- Ceiling of a scanner slot that cuts through one half of a robot's sheet-steel base, and the end wall above that slot.
- Datum: the base's middle, with y toward the slotted end; heights from the floor.
- Ceiling height: 265. The scanner's top is at 258.
- Slot's inner wall: 20.8 to 22 along y, top edge at 265.
- Base skin: inner faces 397.6 apart, deck underside at 378.8, inside corner radius 2.8, end at y = 300.
- Load: a rack's rear bolts put up to 400 N on the deck at y = 186. Everything beyond the slot's wall overhangs.
- Exposed to splashes and wiping; visible.
- 200 needed each year.

The deck beyond the slot is a cantilever, and this part closes it into a box. The load makes 400 x 0.164 = 66 N m at the slot's wall. Over the box's depth of about 114 mm that is 580 N in the ceiling, little more than 1 MPa in 1.2 mm sheet. The gauge is therefore chosen for welding and knocks, not strength.

One laser-cut DC01 blank with a single bend gives ceiling and end wall, with no seam along the visible edge. It starts at y = 17, so 3.8 mm stand past the slot's wall for the weld. Its upper corners are rounded to 2.8 mm to follow the skin. It is powder coated after welding.

CAD program (CadQuery, mm):

```python
"""Bay roof."""

import cadquery as cq

BASE_W, BASE_L, DECK = 400, 600, 380
SKIN, BEND_R, EDGE_R = 1.2, 1.6, 2.8  # sheet; inside radius of its bends, and of the two long top edges
SLOT_Y = 22
SLOT_HIGH = 265

front, rear, top = SLOT_Y - 5, BASE_L / 2, DECK - SKIN
bend_y, bend_z = rear - SKIN - BEND_R, SLOT_HIGH + SKIN + BEND_R  # centre of the bend

result = (
    cq.Workplane("YZ")
    .moveTo(front, SLOT_HIGH)
    .lineTo(bend_y, SLOT_HIGH)
    .tangentArcPoint((rear, bend_z), relative=False)
    .lineTo(rear, top)
    .lineTo(rear - SKIN, top)
    .lineTo(rear - SKIN, bend_z)
    .tangentArcPoint((bend_y, SLOT_HIGH + SKIN), relative=False)
    .lineTo(front, SLOT_HIGH + SKIN)
    .close()
    .extrude(BASE_W / 2 - SKIN, both=True)
    .edges("|Y and >Z")
    .fillet(EDGE_R)
)
```
